Last intermediate gear of a micro servo: it takes the drive from one pinion and passes it to the output wheel.
- Runs on a fixed hardened pin, 0.99 mm dia. z 0 is the top of the hub that it stands on, 1.64 dia; a fixed aluminium face lies at z 3.60. End play 0.05.
- Driven by: 11 teeth, module 0.2, 25°, shift +0.25, addendum 0.95 modules, 4.2 mm away, free for meshing from z -0.15 to 1.25.
- Drives: 26 teeth, module 0.25, 25°, shift -0.25, thinned 0.025, addendum 0.95, 4.625 mm away on the other side, z 1.35 to 3.45.
- Case walls stand 3.55 to either side of the axis.
- 131 N·mm at stall, reversing, about 260 rpm, greased. Play must stay small.
- The maker hobs from module 0.3 up.
- 10,000 a year.

The centre distances fix 31 teeth on the driven side and 11 on the driving side. At the small end, 131 N·mm / 1.375 mm is 95 N on the teeth, so they need hardened steel.

The output wheel passes only 0.15 above this part's own wheel. That leaves a hob no run-out, and both modules are below the maker's range anyway. Wheel and pinion are therefore moulded as one piece in 16MnCr5, sintered and case hardened. The case is only 0.05 deep, so that the 1.0 bore keeps its size within 0.02.

The wheel's face is 1.2. Its tip circle of 6.48 stays 0.31 from the walls. The pinion runs the full height and has a root circle of 2.3, so the rim round the bore is 0.65, or 1.2 tooth heights.

A hub 0.1 high tops the pinion and keeps its teeth off the fixed face. The length of 3.55 is ground to ±0.005 and leaves the 0.05 end play.

CAD program (FreeCAD, mm):

```python
"""Fourth cluster."""

import math

import FreeCAD as App
import Part
from FreeCAD import Vector


class Gear:
    def __init__(self, module, pressure_angle, teeth, shift, thinning=0, addendum=1):
        self.module = module
        self.pressure_angle = pressure_angle
        self.teeth = teeth
        self.shift = shift
        self.thinning = thinning
        self.addendum = addendum


fine_break = 0.1
dedendum = {20: 1.25, 25: 1.15}  # in modules, by pressure angle
fourth_wheel = Gear(0.2, 25, 31, -0.25, 0.02, addendum=0.95)
fourth_pinion = Gear(0.25, 25, 11, 0.25)
z_deck = 10.35
deck_gap = 0.25
thin_face, third_face, fourth_face, output_face = 0.4, 0.55, 1.2, 2.1
thin_gap, wheel_gap, end_play = 0.2, 0.15, 0.05  # end play and tilt take 0.11 of the gap over a thin wheel
z_wheel_1 = z_deck + deck_gap
z_wheel_2 = z_wheel_1 + thin_face + thin_gap
z_wheel_3 = z_wheel_2 + thin_face + thin_gap
z_wheel_4 = z_wheel_3 + third_face + wheel_gap
z_wheel_5 = z_wheel_4 + fourth_face + wheel_gap
hub_h = 0.1
hub_inset = 0.02
z_ceiling = z_wheel_5 + output_face + hub_h + end_play
fourth_l = z_ceiling - end_play - z_wheel_4
bore_b = 1
sizing_stock = 0.1  # the blank's bore is moulded so much smaller all round, and sized after sintering


def tip_d(gear):
    return gear.module * (gear.teeth + 2 * gear.addendum + 2 * gear.shift)


def root_d(gear):
    return gear.module * (gear.teeth - 2 * dedendum[gear.pressure_angle] + 2 * gear.shift)


def base_d(gear):
    return gear.module * gear.teeth * math.cos(math.radians(gear.pressure_angle))


def polar(r, angle):
    return Vector(r * math.cos(angle), r * math.sin(angle), 0)


def half_tooth(gear, r):
    """Half the angle that an involute tooth takes up at radius r."""
    alpha = math.radians(gear.pressure_angle)
    pitch_r = gear.module * gear.teeth / 2
    thickness = gear.module * (math.pi / 2 + 2 * gear.shift * math.tan(alpha)) - gear.thinning
    roll = math.acos(min(base_d(gear) / 2 / r, 1))
    return thickness / (2 * pitch_r) + math.tan(alpha) - alpha - (math.tan(roll) - roll)


def flank_foot(gear):
    """The radius at which the flanks run tangentially into one full round at the root."""
    low, high = max(base_d(gear), root_d(gear)) / 2, tip_d(gear) / 2
    while high - low > 1e-5:
        r = (low + high) / 2
        roll, gap = math.acos(base_d(gear) / 2 / r), math.pi / gear.teeth - half_tooth(gear, r)
        bottom = r * (math.cos(roll) - math.sin(gap)) / math.cos(roll + gap)
        low, high = (r, high) if bottom < root_d(gear) / 2 else (low, r)
    return high


def spline(points):
    curve = Part.BSplineCurve()
    curve.interpolate(points)
    return curve.toShape()


def teeth(gear):
    """A spur gear's outline with round roots, and a tooth on +x."""
    pitch = 2 * math.pi / gear.teeth
    foot_r, tip_r = flank_foot(gear), tip_d(gear) / 2
    radii = [foot_r + (tip_r - foot_r) * (k / 4) ** 1.5 for k in range(5)]
    rising = [polar(r, -half_tooth(gear, r)) for r in radii]
    falling = [polar(r, half_tooth(gear, r)) for r in reversed(radii)]
    tooth = [
        spline(rising),
        Part.Arc(rising[-1], Vector(tip_r, 0, 0), falling[0]).toShape(),
        spline(falling),
        Part.Arc(
            falling[-1],
            polar(root_d(gear) / 2, pitch / 2),
            polar(foot_r, pitch - half_tooth(gear, foot_r)),
        ).toShape(),
    ]
    edges = [
        edge.rotated(Vector(0, 0, 0), Vector(0, 0, 1), 360 * k / gear.teeth)
        for k in range(gear.teeth)
        for edge in tooth
    ]
    return Part.Face(Part.Wire(edges))


def gear_bore(bore, length, stock):
    """A bore with a lead-in from below; with stock it is the smaller hole that the mould cores."""
    if stock:
        return Part.makeCylinder(bore / 2 - sizing_stock, length + 2 * stock, Vector(0, 0, -stock))
    hole = Part.makeCylinder(bore / 2, length)
    return hole.fuse(Part.makeCone(bore / 2 + fine_break, bore / 2, fine_break))


stock = 0
wheel = fourth_wheel
face = fourth_face
pinion = fourth_pinion
length = fourth_l
bore = bore_b

gears = teeth(wheel).translated(Vector(0, 0, -stock)).extrude(Vector(0, 0, face + stock))
gears = gears.fuse(teeth(pinion).extrude(Vector(0, 0, length - hub_h))).removeSplitter()
gears = gears.fuse(Part.makeCylinder(root_d(pinion) / 2 - hub_inset, length + stock)).removeSplitter()
gears = gears.cut(gear_bore(bore, length, stock)).removeSplitter()

result = gears
Part.show(result)
```
